Honing oil has to reach the point where the gear meshes with our internally toothed ring. Design the pipe that takes it there, 25 a year. It carries 60 l/min at up to 2 bar.

Datum: the ring's centre, with x along its axis to the right, y to the rear and z up, in mm.

- Supply: a steel block with a seat 18.1 in diameter and 20 deep. Its mouth is at (−70, 74, 340) and faces forward; a 15 bore follows.
- Honing ring: left face at x = −20, tooth tips at radius 148.5.
- Clamp ring: turns with it, left face at x = −55, bore radius 192.
- Gear: outside radius 61, 30 wide, axis at y = −93, z = 0. The mesh is at the ring's front.

The head tilts between two stocks, so stay right of x = −86. The oil carries abrasive grit.

The oil must get round the turning clamp ring and into the ring's bore from the side. One steel tube, bent twice, does this without a joint on the way. It is 18 mm outside with a 1.5 mm wall and is brazed into the block's seat.

- **Bore:** 15 mm, the same as the block's, so there is no step. The oil runs at 0.001 m³/s / 177 mm² = 5.7 m/s.
- **Straight start:** the first bend begins 6.6 mm outside the block, so the tube is still round and straight in its seat.
- **Long leg:** it runs down and forward beside the head, 6 mm clear of the clamp ring's face. Its outer side is at x = −79, inside the limit.
- **Outlet:** the last leg dips into the clamp ring's bore and ends 5 mm short of the honing ring. It points right and down, so the jet strikes the gear's teeth just above the mesh.

Both bends have a 36 mm radius, twice the tube's diameter, so one bending tool makes them.

CAD program (build123d, mm):

```python
"""Oil pipe."""

from build123d import *

FRONT = (0, -1, 0)
CUT = Mode.SUBTRACT
PIPE_D = 18
PIPE_WALL = 1.5
PIPE_X = -70
PIPE_PATH = ((PIPE_X, 94, 340), (PIPE_X, 50, 340), (PIPE_X, -137, 104), (-31, -134, 69))

with BuildPart() as pipe:
    with BuildLine() as way:
        FilletPolyline(*PIPE_PATH, radius=2 * PIPE_D)
    with BuildSketch(Plane(PIPE_PATH[0], z_dir=FRONT)):
        Circle(PIPE_D / 2)
        Circle(PIPE_D / 2 - PIPE_WALL, mode=CUT)
    sweep(path=way.wire())

result = pipe.part
```
